- Half of a see-through box; two close face to face, one turned 180° about y. A 101 × 0.5 mm wafer lies midway.
- Datum: centre of the joint face, z away from the joint, mm.
- Film hoop, 3.55 high, 2.4 wide, located by its bore, 4.85 inside this outline (x/y/radius, mirrored about x = 0): 0/−58/24, 16/−65.5/24, 65.5/−65.5/15.5, 65.5/61/15.5, 33/61/16, 23/65.5/16.
- Film: 0.2 thick, pulls inward with 0.5 N/mm; the two films must meet before the halves do.
- Front clip: 15.5 wide, 3.2 radius, turns 184° on a round 4 bar at y −65, z 3.5.
- Rear clips: 16 wide, x ±40, on flat bars 4.3 × 2.4 at y 65, z 3.5.
- Up to 80 N on the front bar, 50 N on each rear one. Stacks ten high, 160 g each, without sliding.
- Limits: 160 square, 30 high.
- 6,000 yearly.

Clear polystyrene shows the wafer and is stiff enough for the film. One injection mould makes both halves. The bays are open at the joint face under each bar, so the core forms the bars' undersides without slides.

The shell is 136 mm square and 25 mm high, with 2 mm walls. Its ceiling is 21.5 mm from the wafer.

The hoop sits round a lip 3.9 mm high, whose crest lies 0.1 mm below the joint, so the film stands 0.1 mm proud. Each side bears about 0.5 × 118 = 59 N, hence a 3 mm shoulder under the lip.

The collar curves or steps inward behind the clips. Each bar spans 16.4 mm between cheeks, with R0.4 roots. A 1.2 mm shelf ties the flat bars to the collar. Even freely supported, the bars see no more than about 26 MPa, against 42.

Tapered pips and pockets register the halves. Rings of 5.4 mm nest in 5.7 mm bores when boxes are stacked.

The model, in CadQuery:

```python
"""Shell."""

from math import atan, degrees, radians, tan
import cadquery as cq

BOX, BOX_R, RIM_EDGE = 136, 18, 0.8
HALF_H = 25
WALL, DRAFT, BLEND, ROOT_R = 2, 1, 1, 0.5
LEAN = tan(radians(DRAFT))
PLAY = 0.2  # between mouldings
COLLAR, COLLAR_R, COLLAR_EDGE = 131, 15.5, 2
COLLAR_H, SHOULDER_T = 7, 3  # low and stout, against the film's pull
STEP, STEP_X, STEP_RUN, STEP_R = 4.5, 23, 10, 16  # the collar steps in at the hinges
SCOOP, SCOOP_X, SCOOP_R = 7.5, 16, 24  # and curves in behind the latch
DOME, DOME_R, DOME_TAPER, DOME_EDGE = 112, 11, 10, 3
RING_PITCH, RING_H, RING_EDGE = 89, 1.2, 0.3
LARGE_RING, SMALL_RING = (8, 5.7), (5.4, 3.2)  # outside and bore; they nest when boxes are stacked
PIP_L, PIP_W, PIP_INSET, PIP_PITCH, PIP_XS = 4.6, 1.6, 2, 37, (19.5, 48.5)
PIP_H, PIP_TAPER = 0.8, 25
SEAT_H = COLLAR_H - SHOULDER_T
DOME_H = HALF_H - RING_H - COLLAR_H
ON_SEAT = cq.Location((0, 0, SEAT_H), (0, 180, 0))  # for what stands on the seat inside the collar and points at the rim
HINGE_W = 16
HINGE_PITCH = 80
BAY_W = HINGE_W + 2 * PLAY
CHEEK_T, CHEEK_L, CHEEK_Y = 2, 9, 63.3
CHEEK_H, CHEEK_R = 6.2, 2
BAR_Y = 65
BAR_Z, BAR_ROOT = 3.5, 0.4
LATCH_BAR = 4
LATCH_BAY, HINGE_BAY = 3.4, 4  # from a bar to the flat back of its bay
STOP_H, STOP_T = 8.5, 3  # that back is raised as a stop for the open latch
HINGE_BAR_W, HINGE_BAR_H, HINGE_BAR_R = 4.3, 2.4, 0.5  # flat, so that a leaf cannot turn on it
TIE_T = 1.2  # a shelf ties each hinge bar to the collar, through the fork's mouth
HINGE_XS = (-HINGE_PITCH / 2, HINGE_PITCH / 2)
BAYS = [(0, -1), *[(x, 1) for x in HINGE_XS]]  # x, and front or rear
RECESS_LAND, RECESS_FRONT, RECESS_REAR = 1.5, 15, (26, 60)  # the rim is recessed beside the bays, as far as these x
GUSSET_Y, GUSSET_T, GUSSET_X = 66.4, 1.4, 19  # a rib braces each of the latch's cheeks
RECESS_H, GUSSET_H = 0.4, 5
FILM_T = 0.2  # as stretched
LIP_INSET, LIP_T = 4.8, 1.8  # at its root
RAMP_W, RAMP_H = 0.7, 0.3  # the crest's slopes: a wafer that slides is braked in a wedge lined with film
FILM_PROUD = 0.1  # over the rim, which the film's pull tips up as far; so the films meet first
LIP_H = SEAT_H - FILM_T + FILM_PROUD  # the crest alone sets the film's height
GROOVE_R = 0.3


def collar_outline(inset=0):
    """The collar's plan, which the frame and the film follow further in."""
    half = COLLAR / 2
    right = [(SCOOP_X, -half, SCOOP_R), (half, -half, COLLAR_R), (half, half - STEP, COLLAR_R),
             (STEP_X + STEP_RUN, half - STEP, STEP_R), (STEP_X, half, STEP_R)]
    corners = [(0, SCOOP - half, SCOOP_R), *right, *[(-x, y, r) for x, y, r in reversed(right)]]
    wire = cq.Wire.makePolygon([cq.Vector(x, y, 0) for x, y, _ in corners], close=True)
    for x, y, r in corners:
        corner = min(wire.Vertices(), key=lambda v: (v.Center() - cq.Vector(x, y, 0)).Length)
        wire = wire.fillet2D(r, [corner])
    outline = cq.Workplane("XY").add(wire).toPending()
    return outline.offset2D(-inset) if inset else outline


def rounded_square(size, r, z=0):
    """A square with rounded corners, at height z."""
    square = cq.Sketch().rect(size, size).vertices().fillet(r)
    return cq.Workplane("XY", origin=(0, 0, z)).placeSketch(square)


def root_edges(body, z):
    """The edges at the root of what stands on the flat at height z."""
    flats = body.faces("|Z").filter(lambda f: abs(f.Center().z - z) < 1e-4).vals()
    return body.newObject([e for f in flats for w in f.innerWires() for e in w.Edges()])


def flat_bar():
    """A hinge bar's section: rounded at the rear, where the fork bears close to its web, square in front to keep the barbs."""
    return cq.Sketch().rect(HINGE_BAR_W, HINGE_BAR_H).vertices(">X").fillet(HINGE_BAR_R)


def pips(side, play=0):
    """Five ovals along the right (1) or left (-1) half of the rim."""
    edge = BOX / 2 - PIP_INSET
    length, width = PIP_L + 2 * play, PIP_W + 2 * play
    return (
        cq.Workplane("XY")
        .pushPoints([(side * x, -edge) for x in PIP_XS])
        .slot2D(length, width)
        .pushPoints([(side * edge, k * PIP_PITCH) for k in (-1, 0, 1)])
        .slot2D(length, width, 90)
    )


def lip():
    """The rib inside the frame, standing on a foot that lies in the shell's shoulder. z = 0 is the frame's seat."""
    slope = degrees(atan(RAMP_W / RAMP_H + LEAN))
    rib = (
        collar_outline(LIP_INSET)
        .extrude(LIP_H - RAMP_H, taper=DRAFT)
        .faces(">Z").wires().toPending()
        .extrude(RAMP_H, taper=slope)
        .union(collar_outline().extrude(-2 * WALL))
    )
    rib = root_edges(rib, 0).fillet(ROOT_R)
    bore = (
        collar_outline(LIP_INSET + LIP_T - LIP_H * LEAN - RAMP_W)
        .extrude(-RAMP_H, taper=slope)
        .faces("<Z").wires().toPending()
        .extrude(-(LIP_H + 2 * WALL - RAMP_H), taper=DRAFT)
        .translate((0, 0, LIP_H))
    )
    return rib.cut(bore)


def shell_room():
    """The hollow of a shell: the frame's groove, the dome, and the pockets for the other shell's pips."""
    wall = WALL - SHOULDER_T * tan(radians(DOME_TAPER))
    dome = (
        rounded_square(DOME - 2 * wall, DOME_R - wall, SEAT_H)
        .extrude(SHOULDER_T + DOME_H - WALL, taper=DOME_TAPER)
        .faces(">Z").edges().fillet(DOME_EDGE - WALL)
    )
    room = (
        collar_outline(WALL)
        .extrude(SEAT_H, taper=DRAFT)
        .faces(">Z").edges().fillet(GROOVE_R)
        .union(dome)
    )
    room = root_edges(room, SEAT_H).fillet(BLEND + WALL)
    room = room.cut(lip().val().moved(ON_SEAT))
    return room.union(pips(-1, PLAY).extrude(PIP_H + PLAY, taper=PIP_TAPER))


# Rim, and its recesses beside the bays
shell = (
    rounded_square(BOX, BOX_R)
    .extrude(WALL, taper=DRAFT)
    .faces(">Z").edges().fillet(RIM_EDGE)
)
beside = (
    cq.Workplane("XY", origin=(0, 0, WALL))
    .pushPoints([(k * sum(RECESS_REAR) / 2, BOX / 2) for k in (-1, 1)])
    .rect(RECESS_REAR[1] - RECESS_REAR[0], BOX)
    .pushPoints([(0, -BOX / 2)])
    .rect(2 * RECESS_FRONT, BOX)
    .extrude(-RECESS_H)
)
recess = rounded_square(BOX - 2 * RECESS_LAND, BOX_R - RECESS_LAND, WALL).extrude(-RECESS_H)
shell = shell.cut(recess.intersect(beside))

# Cheeks and gussets
cheeks = (
    cq.Workplane("XY")
    .pushPoints([(x, side * CHEEK_Y) for x, side in BAYS])
    .rect(BAY_W + 2 * CHEEK_T, CHEEK_L)
    .extrude(CHEEK_H, taper=DRAFT)
    .faces(">Z").edges("|X").fillet(CHEEK_R)
)
gussets = (
    cq.Workplane("XZ")
    .workplane(offset=GUSSET_Y - GUSSET_T / 2)
    .polyline([(-GUSSET_X, 0), (GUSSET_X, 0), (GUSSET_X, WALL), (BAY_W / 2 + CHEEK_T, GUSSET_H),
               (-BAY_W / 2 - CHEEK_T, GUSSET_H), (-GUSSET_X, WALL)])
    .close()
    .extrude(GUSSET_T)
)
shell = shell.union(cheeks).union(gussets)

# Collar and dome
dome = (
    rounded_square(DOME, DOME_R, COLLAR_H)
    .extrude(DOME_H, taper=DOME_TAPER)
    .faces(">Z").edges().fillet(DOME_EDGE)
)
collar = (
    collar_outline()
    .extrude(COLLAR_H, taper=DRAFT)
    .faces(">Z").edges().fillet(COLLAR_EDGE)
    .union(dome)
)
shell = shell.union(root_edges(collar, COLLAR_H).fillet(BLEND))

# The latch's stop, which meets it far from its bar, and the bays
span = BAY_W + CHEEK_T
stop = (
    cq.Workplane("XY", origin=(0, LATCH_BAY - BAR_Y + STOP_T / 2, 0))
    .rect(span, STOP_T)
    .extrude(STOP_H, taper=DRAFT)
)
shell = shell.union(stop)
for x, side in BAYS:
    back = BAR_Y - (HINGE_BAY if side > 0 else LATCH_BAY)
    bay = (
        cq.Workplane("YZ", origin=(x - BAY_W / 2, 0, 0))
        .polyline([(side * back, 0), (side * (back + CHEEK_L), 0), (side * (back + CHEEK_L), COLLAR_H),
                   (side * (back - COLLAR_H * LEAN), COLLAR_H)])
        .close()
        .extrude(BAY_W)
    )
    shell = shell.cut(bay)

# Bars, rounded into the cheeks
shell = shell.union(
    cq.Workplane("YZ", origin=(-span / 2, -BAR_Y, BAR_Z)).circle(LATCH_BAR / 2).extrude(span)
)
for x in HINGE_XS:
    shell = shell.union(
        cq.Workplane("YZ", origin=(x - span / 2, BAR_Y, BAR_Z)).placeSketch(flat_bar()).extrude(span)
    )
bay_walls = [x + k * BAY_W / 2 for x, _ in BAYS for k in (-1, 1)]


def is_bar_root(edge):
    """Whether an edge lies where a bar meets a cheek."""
    c = edge.Center()
    return (
        any(abs(c.x - wall) < 0.01 for wall in bay_walls)
        and abs(abs(c.y) - BAR_Y) < HINGE_BAR_W / 2 + 0.1
        and abs(c.z - BAR_Z) < HINGE_BAR_H / 2 + 0.1
    )


shell = shell.edges().filter(is_bar_root).fillet(BAR_ROOT)

# Shelves; under them the collar's draft is turned round, for the core
back, low, high = BAR_Y - HINGE_BAY, BAR_Z - TIE_T / 2, BAR_Z + TIE_T / 2
for x in HINGE_XS:
    shelf = (
        cq.Workplane("YZ", origin=(x - span / 2, 0, 0))
        .polyline([(back - WALL / 2, 0), (back, 0), (back + low * LEAN, low), (BAR_Y, low), (BAR_Y, high),
                   (back - WALL / 2, high)])
        .close()
        .extrude(span)
    )
    shell = shell.union(shelf)
shell = shell.cut(shell_room())

# Stacking rings, large and small on opposite diagonals
rings = cq.Workplane("XY", origin=(0, 0, COLLAR_H + DOME_H))
for side, (d, bore) in ((1, LARGE_RING), (-1, SMALL_RING)):
    rings = (
        rings.pushPoints([(k * side * RING_PITCH / 2, k * RING_PITCH / 2) for k in (1, -1)])
        .circle(d / 2)
        .circle(bore / 2)
    )
shell = shell.union(rings.extrude(RING_H).faces(">Z").edges().fillet(RING_EDGE))

# Pips, which lead the halves into register
shell = shell.union(pips(1).extrude(-PIP_H, taper=PIP_TAPER))

result = shell
```
